A removable cover closes the wire side of a robot's elbow joint. Origin: elbow axis at the arm's middle plane; z up along the arm, x to the right as seen from outside, distances outward from that plane; mm.

- Seat: flat face at 95, bounded by a circle of radius 79 about the axis, one of radius 55 about (x 10, z -69), and their tangents. Above about z -45 the arm's own side ends the face first, about 70.5 from the axis round the top.
- Six M4 threads at (±44, 44), (-53, -42), (60, -30), (-18, -101), (47, -90).
- A 0.6 rubber gasket, squeezed to 0.5.
- Inside, a wire reel of radius 51 reaches out to 108.4; its wires move and must not rub on screws or edges.
- Outside, it continues the arm's surface, which lies 115 out at z -110 and 124 at z -60.
- Dust, oil mist and knocks from passing parts; opened for wire changes.
- 300 a year.

The reel needs a dome, and the dome has to carry on the arm's curved surface. I sand cast it in A356 with a 4 mm wall. It stands 126 mm from the middle plane at the elbow axis, so the reel keeps about 14 mm there.

Round the top the edge carries on the arm's side. Below, where the seat lies in a step, it stays 0.5 mm inside the outline over its whole height. The rim is faced, as the gasket needs it flat.

Left as cast, the edge might not drop into the step: a sand casting of this size can be 1 mm out, twice the gap. So the pattern has 2 mm of stock along the step, which leans in by 1.2° to leave the sand. It is milled off to the 0.5 mm gap, square to the rim and in the same clamping. Where the casting is 1 mm out, the side wall keeps about 3 mm of its 4.

The six screws sit in 7.6 mm counterbores that go down to 3 mm above the rim. Short screws then do, and no head stands out to catch a part. Each counterbore runs in a cast boss that merges with the side wall, which also keeps the moving wires off the screws.

The model, in CadQuery:

```python
"""Elbow cable cover. The origin is the shoulder axis (J2) at the arm's middle plane: the elbow axis (J3) lies at z 470, and outward is -y."""

import math
import cadquery as cq

UPPER = 470  # J2 to J3
DRAFT = math.tan(math.radians(1.2))  # outer cast faces lean so much from the parting
ARM_ROWS = [(0, -89, 89, 78, 16), (30, -85, 89, 78, 13), (70, -72, 87, 76.5, 7), (115, -58, 85, 74, 4.6), (160, -46, 83, 77, 3.7), (210, -37, 82, 81, 3.4), (260, -36, 82, 89, 3.3),
            (310, -43, 82, 104, 3.1), (360, -57, 81, 115, 3.4), (410, -73, 79, 124, 4.2), (445, -78, 78, 126, 4.8), (UPPER, -77, 77, 126, 5)]


def quarter(n):
    """Poles of one quarter of a section of fullness n, from (1, 0) to (0, 1)."""
    full = 0.5 ** (1 / n)
    k = (8 * min(full, 0.8) - 4) / 3
    square = max(full - 0.8, 0) / (31 / 32 - 0.8)
    side = [(1, 0), *((u + (1 - u) * square, v + (1 - v) * square) for u, v in ((1, 0.6 * k), (0.7 + 0.3 * k, 0.3 + 0.6 * k)))]
    return side + [(v, u) for u, v in reversed(side)]


def section(row):
    """The four edges of a section. They lean in from the parting at y = 0 by the draft."""
    at, low, high, half, n = row
    mid, depth, edges = (low + high) / 2, (high - low) / 2, []
    for way, side in ((1, 1), (-1, 1), (-1, -1), (1, -1)):
        poles = [cq.Vector(mid + way * u * (depth - DRAFT * half * v), side * half * v, at) for u, v in quarter(n)]
        edges.append(cq.Edge.makeBezier(poles[::way * side]))
    return edges


def even(rows, count):
    """Rows at even steps, on curves that pass through the given ones without overshooting."""
    steps = [math.hypot(b[0] - a[0], max(abs(v - u) for u, v in zip(a[1:4], b[1:4]))) for a, b in zip(rows, rows[1:])]
    rates = [[(v - u) / h for u, v in zip(a, b)] for a, b, h in zip(rows, rows[1:], steps)]
    slopes = [rates[0], *([2 * p * q / (p + q) if p * q > 0 else 0 for p, q in zip(a, b)] for a, b in zip(rates, rates[1:])), rates[-1]]
    out = []
    for i in range(count):
        s, k = i * sum(steps) / (count - 1), 0
        while k < len(steps) - 1 and s > steps[k]:
            s, k = s - steps[k], k + 1
        t, h = s / steps[k], steps[k]
        out.append([(1 + 2 * t) * (1 - t) ** 2 * a + t * (1 - t) ** 2 * h * p + t * t * (3 - 2 * t) * b + t * t * (t - 1) * h * q for a, b, p, q in zip(rows[k], rows[k + 1], slopes[k], slopes[k + 1])])
    return out


def body(rows, wall=0):
    """A smooth solid through the rows, or the room inside a wall. The last row is closed round its joint's axis."""
    count = len(rows) + 4
    near = [(rows[max(k - 1, 0)], rows[k + 1]) for k in range(len(rows) - 1)]
    thick = [[wall * math.hypot(1, (b[i] - a[i]) / (b[0] - a[0])) for i in (1, 2, 3)] for a, b in near] + [[wall] * 3]
    rows = even([(r[0], r[1] + t[0], r[2] - t[1], r[3] - t[2], r[4]) for r, t in zip(rows, thick)], count)
    trunk = cq.Solid.makeLoft([cq.Wire.assembleEdges(section(r)) for r in rows])

    at, mid = rows[-1][0], (rows[-1][1] + rows[-1][2]) / 2
    edges = section(rows[-1])
    half = cq.Wire.assembleEdges([edges[3], edges[0], cq.Edge.makeLine(edges[0].endPoint(), edges[3].startPoint())])
    end = cq.Solid.revolve(cq.Face.makeFromWires(half), 180, cq.Vector(mid, 0, at), cq.Vector(mid, -1, at))
    flank = cq.Workplane(obj=trunk).faces("not >Z").vals()
    cap = [f for f in end.Faces() if f.geomType() != "PLANE"]
    return cq.Workplane(obj=cq.Solid.makeSolid(cq.Shell.makeShell([*flank, *cap])).fix())


SQUEEZED = 0.5
CLEAR = 4.5
SINK = 7.6  # counterbores


def polar(r, angle):
    return r * math.cos(math.radians(angle)), r * math.sin(math.radians(angle))


def egg(plane, a, ra, b, rb):
    """Two circles and their tangents."""
    heading = math.degrees(math.atan2(b[1] - a[1], b[0] - a[0]))
    spread = math.degrees(math.acos((ra - rb) / math.dist(a, b)))
    p = [(c[0] + u, c[1] + v) for c, r, turns in ((a, ra, (spread, 180, -spread)), (b, rb, (-spread, 0, spread))) for u, v in (polar(r, heading + t) for t in turns)]
    return cq.Workplane(plane).moveTo(*p[0]).threePointArc(p[1], p[2]).lineTo(*p[3]).threePointArc(p[4], p[5]).close()


SPLIT3 = 95
FACE = SPLIT3 + SQUEEZED
COVER_WALL = 4
BAY = ((10, 401), 55)  # the lower end of the elbow cover
BAY_TOP = 79
ELBOW_BOLTS = [(-44, 514), (44, 514), (-53, 428), (60, 440), (-18, 369), (47, 380)]
ELBOW_LAND = 3


def bay_outline(out, less=0):
    return egg(cq.Plane.named("XZ", (0, -out, 0)), (0, UPPER), BAY_TOP - less, BAY[0], BAY[1] - less)


def bay_plug(less, below):
    return cq.Solid.makeLoft([bay_outline(FACE + h, less + DRAFT * h).val() for h in (-below, 60)], True)


def outward(edge, x, z, step=0.05):
    """The way from a screw to the nearest point of the rim's edge, down the slope of the distance."""
    def gap(u, v):
        return edge.distance(cq.Vertex.makeVertex(u, -FACE, v))

    return cq.Vector(gap(x - step, z) - gap(x + step, z), 0, gap(x, z - step) - gap(x, z + step)).normalized()


def boss(x, z, way):
    """A cast boss round a screw that runs into the wall."""
    r = 0.7 * SINK
    wires = [egg(cq.Plane((x, -FACE - h, z), way, (0, -1, 0)), (0, 0), r + more, (24, 0), r + more + 3).val() for h, more in ((-7, 0), (50, 2))]
    return cq.Solid.makeLoft(wires, True)


# Along the arm's step the edge is cast with 2 of stock, and milled square to the rim.
milled = bay_outline(FACE, 0.5).extrude(200 - FACE)
dome = body(ARM_ROWS).intersect(milled)

room = body(ARM_ROWS, COVER_WALL).intersect(cq.Workplane(obj=bay_plug(4.6, 5)))
rim = dome.faces(">Y").val().outerWire()
for x, z in ELBOW_BOLTS:
    room = room.cut(cq.Workplane(obj=boss(x, z, outward(rim, x, z))))

# each screw head sinks to its land
result = (
    dome.cut(room)
    .copyWorkplane(cq.Workplane("XZ", origin=(0, -(FACE + ELBOW_LAND + 45), 0)))
    .pushPoints(ELBOW_BOLTS)
    .cboreHole(CLEAR, SINK, 45)
)
```
